In a vertical lift, a ball screw's nut has to push a slide plate that runs on rails in front of it. This bracket connects the two.

1. The nut's body is 28 mm across and hangs 47 mm below its flange. The flange, 48 × 40 × 10 mm, rests on the bracket and has four M5 × 20 screws on a 38 mm circle, at 45°.
2. The slide plate's rear face is 54 mm in front of the screw's axis. Its four M5 screws are 7 mm to each side, 7 and 23 mm below the nut's flange, and reach 11 mm past that face.
3. The bracket travels in a channel 56 mm wide that ends 28 mm behind the axis. From 34 mm in front of the axis, guide blocks narrow the room to 46 mm.
4. The lift's peak force is 540 N, up or down.
5. Yearly need: 60.

The force acts 54 mm from the plate, so the joint has to carry 540 × 0.054 = 29 N·m. That sets the height. At 30 mm, with the bracket pivoting on its lower edge, each upper screw pulls about 580 N, which an M5 takes easily. The neck at the plate, 28 mm wide and 30 high, keeps 3,860 mm³ of section modulus across its screw holes and sees 29,200 / 3,860 = 8 MPa.

Around the nut the bracket is 42 mm wide, which leaves 7 mm of wall beside the bore and 7 mm to each side of the channel. Towards the plate it narrows to 28 mm and so passes between the guide blocks.

I mill it from a block of 6061 in two clampings. The 28 mm bore goes right through, since the nut hangs out below. The threads are blind: 12 mm deep under the flange, where 10 are used, and 13 mm in the end face.

The model, in build123d:

```python
"""Nut bracket. The screw's axis is z, and x points to the slide plate. z = 0 is the underside; the nut's flange rests on z = 30.
SCREW_X, SLIDE_BACK, BRACKET_Z and BRACKET_SCREWS are places in the lift's own axes."""

import math
from functools import cache
from build123d import *

SCREW_X = -18
NUT_PCD = 38
SLIDE_BACK = 36
BRACKET_Z, BRACKET_H = -2, 30
BRACKET_SCREWS = [(y, BRACKET_Z + z) for y in (-7, 7) for z in (7, 23)]
PITCH = {2: 0.4, 2.5: 0.45, 3: 0.5, 4: 0.7, 5: 0.8, 6: 1, 8: 1.25, 10: 1.5, 12: 1.75}
CLEAR = {2: 2.4, 2.5: 2.9, 3: 3.4, 4: 4.5, 5: 5.5, 6: 6.6, 8: 9, 12: 13}
DOWN = (0, 0, -1)
WEST = (-1, 0, 0)
CUT = Mode.SUBTRACT


def polar(r, angle, x=0, y=0):
    return (x + r * math.cos(math.radians(angle)), y + r * math.sin(math.radians(angle)))


def circle_of(count, pcd, start=0, x=0, y=0):
    return [polar(pcd / 2, start + 360 * k / count, x, y) for k in range(count)]


def at(points, z):
    return [(x, y, z) for x, y in points]


def both_sides(half):
    """An outline from its half on +y."""
    return half + [(p[0], -p[1], *p[2:]) for p in half[::-1]]


def outline(points):
    """A flat face through corners (x, y) or (x, y, radius)."""
    ends = []
    for before, p, after in zip(points[-1:] + points[:-1], points, points[1:] + points[:1]):
        here = Vector(*p[:2])
        if len(p) == 2:
            ends.append((here, None, here))
            continue
        a, b = ((Vector(*q[:2]) - here).normalized() for q in (before, after))
        half = math.radians(a.get_angle(b)) / 2
        run, rise = p[2] / math.tan(half), p[2] / math.sin(half) - p[2]
        ends.append((here + a * run, here + (a + b).normalized() * rise, here + b * run))
    edges = []
    for (start, middle, end), following in zip(ends, ends[1:] + ends[:1]):
        if middle is not None:
            edges.append(Edge.make_three_point_arc(start, middle, end))
        if (following[0] - end).length > 1e-6:
            edges.append(Edge.make_line(end, following[0]))
    return Face(Wire(edges))


def prism(face, low, high, mode=Mode.ADD, plane=Plane.XY):
    extrude(plane.offset(low) * face, amount=high - low, dir=plane.z_dir, mode=mode)


def hole(spots, d, depth, way=DOWN, kind="plain"):
    """Holes from their mouths along way. plain: flat-ended or through; reamed: H7 down to the drill's point; sunk: for the countersunk screw Md;
    tap, blind tap: thread Md; seat, blind seat: H7 with a lead-in; pin: H7 with a drilled run-out."""
    r, core = d / 2, (d - PITCH.get(d, 0)) / 2
    if kind == "sunk":
        side = [(1.13 * d, 0), (CLEAR[d] / 2, 1.13 * d - CLEAR[d] / 2), (CLEAR[d] / 2, depth), (0, depth)]
    elif kind == "blind tap":
        side = [(r, 0), (r, depth), (core, depth), (core, depth + 3 * PITCH[d]), (0, depth + 3 * PITCH[d] + 0.6 * core)]
    elif kind == "reamed":
        side = [(r, 0), (r, depth), (0, depth + 0.6 * r)]
    elif kind == "pin":
        side = [(r, 0), (r, depth), (r - 0.1, depth), (r - 0.1, depth + 1), (0, depth + 1 + 0.6 * (r - 0.1))]
    elif "seat" in kind:
        side = [(r + 0.3, 0), (r, 0.3), (r, depth), (0, depth)]
    else:
        side = [(r, 0), (r, depth), (0, depth)]
    cutter = Solid.revolve(Plane.XZ * outline([(0, 0), *side]), 360, Axis.Z)
    add([Plane(spot, z_dir=way) * cutter for spot in spots], mode=CUT)


NUT_SCREWS = circle_of(4, NUT_PCD, 45)


@cache
def make_nut_bracket():
    reach = SLIDE_BACK - SCREW_X
    with BuildPart() as part:
        prism(outline(both_sides([(-22, 21, 5), (22, 21, 12), (36, 14, 12), (reach, 14)])), 0, BRACKET_H)
        hole([(0, 0, BRACKET_H)], 28, BRACKET_H, kind="seat")
        hole(at(NUT_SCREWS, BRACKET_H), 5, 12, kind="blind tap")
        hole([(reach, y, z - BRACKET_Z) for y, z in BRACKET_SCREWS], 5, 13, WEST, "blind tap")
    return part.part


result = make_nut_bracket()
```
